Two holders grip the 52 cells of an e-bike battery, each cell 21.2 mm across and 70.5 mm long, by their ends; this is one of them, 30,000 a year. In mm from the axis of the lowest row's first cell, the cells lie at 23 pitch in rows 19.9 apart: 10 from x 0, 13 from -11.5, 13 from 0, 12 from 11.5 and 4 from 184; the other holder meets it at the cells' mid-length, where 2.9 screws at (-14.8, 35.1), (161, 70.3), (279.3, 24.6) and (221.8, 4.7) reach 10.5 in. Outside, plates 17 wide and up to 0.46 thick are welded to the cells through dimples 9 across and 1 deep; saddles of R12.5 carry the lowest row, a circuit board is screwed on at x 46 and 138, 76 up and 31.25 from mid-length, and shocks bring 87 N upward and 104 N along the cells.

Holding 52 cells on exact centres, 30,000 times a year, is work for a moulding; PC-ABS V0 insulates and resists flame.

The bores are 21.35 mm, 0.15 mm over the cell, and reach 8 mm over each can. Their mouths widen to 22.4 mm, because all the cells of a block have to find their bores when the second holder goes on. At the outer end a 1 mm lip stops the cell. A 16 mm window in it lets the plate's dimple reach the cell. Shared by 52 lips, 104 N is 2 N each.

Round lobes of 12.5 mm radius surround the bores and lie in the saddles. Where three cells meet, a 2.6 mm hole takes out what would be a thick lump.

Fences 0.5 mm high leave tracks 17.6 mm wide that place the plates and keep them apart.

Four posts reach to mid-length. They are cored from outside, leaving 11 mm of solid end with a 2.3 mm pilot hole for the screw. Two seats on top take the board.

The model, in CadQuery:

```python
"""Far holder, lying on its outer face: z is 0 there and 36.25 at the cells' mid-length. The axis of the lowest row's first cell is at x 68, y 25; up in the battery is +y."""

import math
import cadquery as cq

SIDES = NEAR, FAR = -1, 1
RIB_DRAFT, FIT = 0.6, 0.3
PILOT = 2.3
WELL_D = 6.5
CELL_H = 70.5
BORE_D = 21.35
PITCH = 23
CELL_X, CELL_Z, ROW_SHIFT = 68, 25, (0, -0.5, 0, 0.5, 0)
LOBE_R, LIP, HOLDER_H, WINDOW_D, POST_R = 12.5, 1, 9, 16, 4.7
BUS_W = 17
FENCE = 0.5
HOLDER_Y = CELL_H / 2 + LIP
BOARD_X = CELL_X + 4 * PITCH
BOARD_SEAT = 101
BOARD_HOLES = (4 * PITCH, 62.5)


def slope(degrees):
    return math.tan(math.radians(degrees))


def cone(d, height, draft):
    """A drafted pin or hole, d across at its foot."""
    return cq.Solid.makeCone(d / 2, d / 2 - height * slope(draft), height)


def place(solid, points, z=0):
    """Copies of a solid at points on the level z."""
    return cq.Workplane("XY", origin=(0, 0, z)).pushPoints(points).eachpoint(lambda loc: solid.moved(loc))


def cell(row, k):
    return CELL_X + (k + ROW_SHIFT[row]) * PITCH, CELL_Z + row * PITCH * math.sin(math.radians(60))


GROUPS = [[cell(row, k) for row in range(4)] for k in range(10)]
GROUPS += [[cell(1, 10), cell(1, 11), cell(1, 12), cell(2, 10)], [cell(2, 11), cell(2, 12), cell(3, 10), cell(3, 11)], [cell(4, k) for k in range(8, 12)]]
CELLS = [c for group in GROUPS for c in group]
LEAD_TABS = {13: (cell(4, 8), (232, 108))}  # tip: the lead is soldered clear of cells and holders


def neighbours(cells):
    return [(a, b) for i, a in enumerate(cells) for b in cells[i + 1:] if math.dist(a, b) < PITCH + 1]


def triangles(cells):
    """Threes of cells that all touch each other."""
    pairs = neighbours(cells)
    return [(a, b, c) for a, b in pairs for start, c in pairs if start == b and (a, c) in pairs]


def valleys(out):
    """Four places round the block, each so far out from between two cells."""
    places = []
    for p, q in (((1, 0), (2, 0)), ((3, 6), (3, 7)), ((2, 12), (1, 12)), ((1, 10), (0, 9))):
        (ax, ay), (bx, by) = cell(*p), cell(*q)
        length = math.dist((ax, ay), (bx, by))
        places.append(((ax + bx) / 2 - (by - ay) / length * out, (ay + by) / 2 + (bx - ax) / length * out))
    return places


POSTS = valleys(10.5)
CORNERS = [cell(*c) for c in ((0, 0), (0, 9), (1, 10), (1, 12), (2, 12), (4, 11), (4, 8), (3, 7), (3, 0), (1, 0))]


def bus_cells(n):
    return [c for group in GROUPS[max(n - 1, 0):n + 1] for c in group]


def bus_outline(n, width=BUS_W):
    """The room of a bus plate, as deep as the fences."""
    outline = cq.Workplane("XY")
    for a, b in neighbours(bus_cells(n)) + ([LEAD_TABS[n]] if n in LEAD_TABS else []):
        angle = math.degrees(math.atan2(b[1] - a[1], b[0] - a[0]))
        slot = (
            cq.Workplane("XY", origin=((a[0] + b[0]) / 2, (a[1] + b[1]) / 2, 0))
            .slot2D(math.dist(a, b) + width, width, angle)
            .extrude(-FENCE)
        )
        outline = outline.union(slot)
    return outline


floor = 11
hole = PILOT

part = cq.Workplane("XY").polyline(CORNERS).close().extrude(HOLDER_H)
part = part.union(cq.Workplane("XY").pushPoints(valleys(4)).circle(4.5).extrude(HOLDER_H))
part = part.union(place(cone(2 * LOBE_R, HOLDER_H, RIB_DRAFT), CELLS))

# fences that locate the bus plates and keep them apart
fences = cq.Workplane("XY").polyline(CORNERS).close().offset2D(3).extrude(-FENCE)
for n in range(1, len(GROUPS) + 1, 2):
    fences = fences.cut(bus_outline(n, BUS_W + 2 * FIT))
part = part.union(fences)

# seats for the board
board_xs = [BOARD_X + s * BOARD_HOLES[0] / 2 for s in SIDES]
seats = (
    cq.Workplane("XY")
    .pushPoints([(x, BOARD_SEAT - 13 / 2) for x in board_xs])
    .rect(6, 13)
    .extrude(HOLDER_H, taper=RIB_DRAFT)
)
board_pilots = (
    cq.Workplane("XZ", origin=(0, BOARD_SEAT - 10, 0))
    .pushPoints([(x, HOLDER_Y - BOARD_HOLES[1] / 2) for x in board_xs])
    .circle(PILOT / 2)
    .extrude(-10)
)
part = part.union(seats).cut(board_pilots)

part = (
    part.union(place(cone(2 * POST_R, HOLDER_Y, RIB_DRAFT), POSTS))
    .cut(place(cone(WELL_D + 0.2, HOLDER_Y - floor, RIB_DRAFT), POSTS))
    .cut(cq.Workplane("XY").pushPoints(POSTS).circle(hole / 2).extrude(HOLDER_Y))
)

part = (
    part.cut(place(cone(BORE_D, HOLDER_H - LIP, -RIB_DRAFT), CELLS, LIP))
    .cut(cq.Workplane("XY").pushPoints(CELLS).circle(WINDOW_D / 2).extrude(2 * LIP))
)

# lead-in for the cells
part = part.cut(place(cq.Solid.makeCone(BORE_D / 2, BORE_D / 2 + 0.55, 1.5), CELLS, HOLDER_H - 1.5))

middles = [(sum(c[0] for c in three) / 3, sum(c[1] for c in three) / 3) for three in triangles(CELLS)]
part = part.cut(place(cone(2.6, HOLDER_H, -RIB_DRAFT), middles))

result = part
```
